Three of these a year, please. The collar joins a bent PETG tube to the thin PETG shell of a floating hull and brings a sensor cable in. z = 0 is the outer face of a slanted boss on the shell. The boss is flat over at least 28 mm, its wall is 2 mm thick, and it has a hole of 22 mm. The tube is 16 mm outside and stands square to the boss. The cable, 3 mm thick, runs down the tube and on into a dry room under the shell, so splashes and rain must stay out. The tube carries only the cable and the pull of a light float on its end, but people will grab it. It shows, so it should look like a neat fitting. It is outdoors in sun and fresh water.

All faces are round and there are only three to make, so I turn them from PVC bar. It glues well, both to the shell and to the tube, and bears water and sun.

A spigot 21.8 mm across reaches 6 mm into the shell's hole and centres the collar. A foot of 34 mm covers the boss and takes the glue. The tube's socket is 16.3 mm wide and runs from the top down into the spigot, 9.5 mm deep in all. That gives about 480 mm² of glue round the tube, although the collar stands only 6.5 mm high. The joint to the shell is the weaker one: all of a grab's leverage passes on through the foot, and its glue has only the flat of the boss to hold, some 240 mm² round the hole. So the spigot, which stands 4 mm into the room, also gets a fillet of glue all round on the inside of the shell.

I don't bore right through. A floor 3 mm thick stops the tube, with a hole of 3.3 mm for the cable, so a little glue round it closes the dry room.

Outside, a groove 31 mm across parts the foot from a rim of 38 mm, for looks. Edges where tube and shell go together have lead-ins.

The part in CadQuery (millimetres):

```python
"""Collar."""

import cadquery as cq

LEAD_IN = 0.5
COLLAR_D, COLLAR_NECK, COLLAR_H, COLLAR_RIM, COLLAR_HOLE, COLLAR_SPIGOT, COLLAR_FLOOR = 38, 31, 6.5, 2.5, 22, 6, 3
COLLAR_FOOT, COLLAR_FOOT_T = 34, 1.5
TUBE_SEAT = 16.3
LEAD_HOLE = 3.3


def half_section(*points):
    """The (r, z) outline of a round piece, to revolve about z."""
    return cq.Workplane("XZ").polyline(points).close()


def groove(root, z, width):
    """An outside groove from z upward."""
    outline = half_section((root / 2, z), (root, z), (root, z + width), (root / 2, z + width))
    return outline.revolve(360, (0, 0, 0), (0, 1, 0))


COLLAR_OUTSIDE = [(COLLAR_HOLE / 2 - 0.6, -COLLAR_SPIGOT), (COLLAR_HOLE / 2 - 0.1, LEAD_IN - COLLAR_SPIGOT), (COLLAR_HOLE / 2 - 0.1, 0), (COLLAR_FOOT / 2, 0), (COLLAR_FOOT / 2, COLLAR_H - COLLAR_RIM),
                  (COLLAR_D / 2, COLLAR_H - COLLAR_RIM), (COLLAR_D / 2, COLLAR_H - 1), (COLLAR_D / 2 - 1, COLLAR_H)]
COLLAR_INSIDE = [(TUBE_SEAT / 2 + LEAD_IN, COLLAR_H), (TUBE_SEAT / 2, COLLAR_H - LEAD_IN), (TUBE_SEAT / 2, -COLLAR_FLOOR)]
COLLAR_GROOVE = (COLLAR_NECK, COLLAR_FOOT_T, COLLAR_H - COLLAR_RIM - COLLAR_FOOT_T)

section = half_section(*COLLAR_OUTSIDE, *COLLAR_INSIDE, (LEAD_HOLE / 2, -COLLAR_FLOOR), (LEAD_HOLE / 2, -COLLAR_SPIGOT))
collar = section.revolve(360, (0, 0, 0), (0, 1, 0)).cut(groove(*COLLAR_GROOVE))

result = collar
```
